One of two cheeks that hold a robot arm's fixed shoulder axle; this one also carries the motor. Two a year.

Positions (x forward, y up from the axle, mm) on the inner face:
- Axle: 12 mm end, entering 3 mm; M5 screw from outside.
- Gearbox outside: shaft at (-32.1, 38.3), pilot 29 mm, M4 threads at x -50.1 and -14.1, y 55.3 and 1.3.
- Arm gear and clutch: they turn 0.4 mm from the inner face.
- Pinion guard inside: M3 at (-53.8, 42.1) and (-32.1, 60.3).
- Base: y = -114; M4 from below at x -68, -12, 44.
- Covers: on edges x = -82 and 58, tops at y -14 and -27; M3 at y -41 and -104.
- Base and cover screws lie 4 mm outward of the inner face.
- Motor cable: grommet for a 14 mm hole in 3 mm sheet, at (-32, -86).
- Load: 34 N m about the axle, on the arm gear; the motor's shaft gives 12 N m, geared 3 to 1.

The arm drive's whole torque goes through this cheek into its feet. Over the 112 mm between the end screws, 34 N m make about 300 N. Plate of 8 mm takes M4 threads in its lower edge, with 2 mm of metal on each side, so no foot or angle is needed.

The outline is laser-cut from 6061. The seats of axle and gearbox are then milled in one set-up, because their distance of 50 mm sets the gears' mesh. The gearbox screws are countersunk from the inside, since a raised head beside the axle would touch the clutch.

A rounded field of 54 x 82 mm rises behind the axle to back the gearbox. Lower down, a pocket of 118 x 60 mm takes out weight and leaves a 3 mm floor, which is what the cable's grommet needs.

The model, in build123d:

```python
"""Left shoulder cheek."""

import math
from build123d import *

SHOULDER_AT = (-124, 362)
LEAD_IN = 0.5
THREAD_PITCH = {2.5: 0.45, 3: 0.5, 4: 0.7, 5: 0.8, 6: 1}
TAP_DRILL = {2.5: 2.05, 3: 2.5, 4: 3.3, 5: 4.2, 6: 5}
CLEARANCE = {2.5: 2.9, 3: 3.4, 4: 4.5, 5: 5.5, 6: 6.6}
FLAT_HEAD = {3: (6.72, 1.86, 2), 4: (8.96, 2.48, 2.5)}  # ISO 10642
X, Y, Z = Vector(1, 0, 0), Vector(0, 1, 0), Vector(0, 0, 1)
DOWN = (Align.CENTER, Align.CENTER, Align.MAX)


def polar(r, angle):
    return r * math.cos(math.radians(angle)), r * math.sin(math.radians(angle))


def grid(xs, ys):
    return [(x, y) for x in xs for y in ys]


def level(spots, z):
    return [(x, y, z) for x, y in spots]


def carried(frame, spots):
    """Spots of a frame, seen from the frame that it stands in."""
    return [tuple((frame * Location(spot)).position)[:len(spot)] for spot in spots]


WALL_TOP = 202
PANEL_T = 3
DECK_Z = WALL_TOP + PANEL_T
GROMMET_HOLE = 14
POST_H = 38
PLATFORM_T = 5
PLATFORM_Z = DECK_Z + POST_H + PLATFORM_T
AXLE_D = 12
AXLE_PILOT = 3
CHEEK_T = 8
CHEEK_X = (-82, 58)
CHEEK_TOP = (-14, -27)
CHEEK_HUMP = 22
CHEEK_LOW, CHEEK_POCKET, CHEEK_WAY = PLATFORM_Z - SHOULDER_AT[1], CHEEK_T - PANEL_T, (-32, -86)
CHEEK_SCREWS = (-68, -12, 44)
COVER_HEIGHTS = (-104, -41)
SHOULDER_MODULE = 1.25
SHOULDER_TEETH = 60
SHOULDER_PINION_TEETH = 20
SHOULDER_CENTRES, SHOULDER_MOTOR_ANGLE = SHOULDER_MODULE * (SHOULDER_TEETH + SHOULDER_PINION_TEETH) / 2, 130
SHOULDER_MOTOR = dict(front=24, back=46, wide=50, high=34, can=34, can_l=64, shaft=10, out=17, boss=29, key=3, screws=grid((17, -37), (-18, 18)), m=4)
GUARD_SCREWS = [polar(22, angle) for angle in (-40, 40)]
SHOULDER_MOTOR_AT = Location(polar(SHOULDER_CENTRES, SHOULDER_MOTOR_ANGLE), 90)
SHOULDER_GUARD_AT = Location(SHOULDER_MOTOR_AT.position, (0, 0, SHOULDER_MOTOR_ANGLE))


def facing(point, way):
    return Plane(origin=point, z_dir=way).location


def holes(points, way, d, depth):
    """Holes into the face whose outward normal is way."""
    with Locations(*[facing(point, way) for point in points]):
        Cylinder(d / 2, depth, align=DOWN, mode=Mode.SUBTRACT)


def tapped(points, way, m, depth):
    """Blind threads; the tap drill goes three pitches deeper."""
    holes(points, way, m, depth)
    holes(points, way, TAP_DRILL[m], depth + 3 * THREAD_PITCH[m])


def sunk(points, way, d, mouth, depth):
    """Holes with a 90 degree countersink or lead-in."""
    holes(points, way, d, depth)
    with Locations(*[facing(point, way) for point in points]):
        Cone(d / 2, mouth / 2, (mouth - d) / 2, align=DOWN, mode=Mode.SUBTRACT)


def seat(point, way, d, depth):
    sunk([point], way, d, d + 2 * LEAD_IN, depth)


inside = 1

(back, front), (back_top, front_top), way = CHEEK_X, CHEEK_TOP, Z * inside
with BuildPart() as cheek:
    with BuildSketch() as shape:
        Polygon((back, CHEEK_LOW), (front, CHEEK_LOW), (front, front_top), (CHEEK_HUMP * 0.7, CHEEK_HUMP * 0.7), (-CHEEK_HUMP * 0.7, CHEEK_HUMP * 0.7), (-50, back_top), (back, back_top), align=None)
        Circle(CHEEK_HUMP)
        if inside > 0:  # carries the motor
            with Locations(SHOULDER_MOTOR_AT * Location((-15, 0))):
                RectangleRounded(82, 54, 12)
    extrude(amount=CHEEK_T, dir=-way)
    with BuildSketch():
        with Locations(((back + front) / 2, -67)):
            RectangleRounded(front - back - 22, 60, 9)
    extrude(amount=CHEEK_POCKET, dir=-way, mode=Mode.SUBTRACT)
    seat((0, 0, 0), way, AXLE_D, AXLE_PILOT)
    holes([(0, 0, 0)], way, CLEARANCE[5], CHEEK_T)
    tapped([(x, CHEEK_LOW, -inside * CHEEK_T / 2) for x in CHEEK_SCREWS], -Y, 4, 9)
    for x, edge in ((back, -X), (front, X)):
        tapped([(x, y, -inside * CHEEK_T / 2) for y in COVER_HEIGHTS], edge, 3, 7)
    if inside > 0:
        holes(level(carried(SHOULDER_GUARD_AT, GUARD_SCREWS), 0), way, 3, CHEEK_T)
        holes([SHOULDER_MOTOR_AT.position], way, SHOULDER_MOTOR["boss"], CHEEK_T)
        holes([(*CHEEK_WAY, 0)], way, GROMMET_HOLE, CHEEK_T)  # the motor's cable
        sunk(level(carried(SHOULDER_MOTOR_AT, SHOULDER_MOTOR["screws"]), 0), way, CLEARANCE[4], FLAT_HEAD[4][0], CHEEK_T)

result = cheek.part
```
